- The backbone of a vacuum robot's main roller. It holds two bristle strips and two rubber blades, alternating every 90 degrees.
- All four have a T-shaped foot, 4.4 mm wide and 1.6 thick, lying between radius 6.1 and 7.7, with a neck 1.8 wide.
- At each end a cap with a square plug, 8.3 mm across and 9 long, is bonded in; the caps' inner faces are 145.6 mm apart and their shields 28 mm across.
- Turns at 1,170 rpm; 0.05 N m running, 0.15 at peak, which may all act on one blade's tip at radius 19.3.
- Sees grit, hair and damp dust.
- Strips and blades go in from the end.
- Quantity: 100,000 a year.

Everything here is the same along the whole length, so an extruded profile, sawn to 145.6 mm, does the job without a long mould core. ABS extrudes well and bonds to the caps.

The outside is 18 mm across, well within the shields, which leaves the blades about 10 mm to flex. Four T-slots, 4.6 mm wide with a 2 mm neck, give the feet 0.2 mm of play, enough to slide in along the full length.

The square bore of 8.4 mm takes the plugs with 0.1 mm for adhesive, and its shape carries the torque even if the bond weakens. Between bore and slots 1.8 mm of wall remains; the lips over the feet are about 1 mm thick. At peak a blade's tip sees 0.15 / 0.0193 = 8 N, a moment of about 90 N mm on its lips, which is little when spread along the slot.

The model, in CadQuery:

```python
"""Roller core."""

import cadquery as cq

CORE_LENGTH = 145.6
R_CORE = 9
CORE_BORE = 8.4

SLOT_SECTION = [(6, -2.3), (7.8, -2.3), (7.8, -1), (R_CORE + 0.5, -1), (R_CORE + 0.5, 1), (7.8, 1), (7.8, 2.3), (6, 2.3)]

bore = cq.Workplane("XY").rect(CORE_BORE, CORE_BORE).extrude(CORE_LENGTH).edges("|Z").fillet(0.6)
slot = cq.Workplane("XY").polyline(SLOT_SECTION).close().extrude(CORE_LENGTH)

part = cq.Workplane("XY").circle(R_CORE).extrude(CORE_LENGTH).cut(bore)
for a in range(0, 360, 90):
    part = part.cut(slot.rotate((0, 0, 0), (0, 0, 1), a))

result = part
```
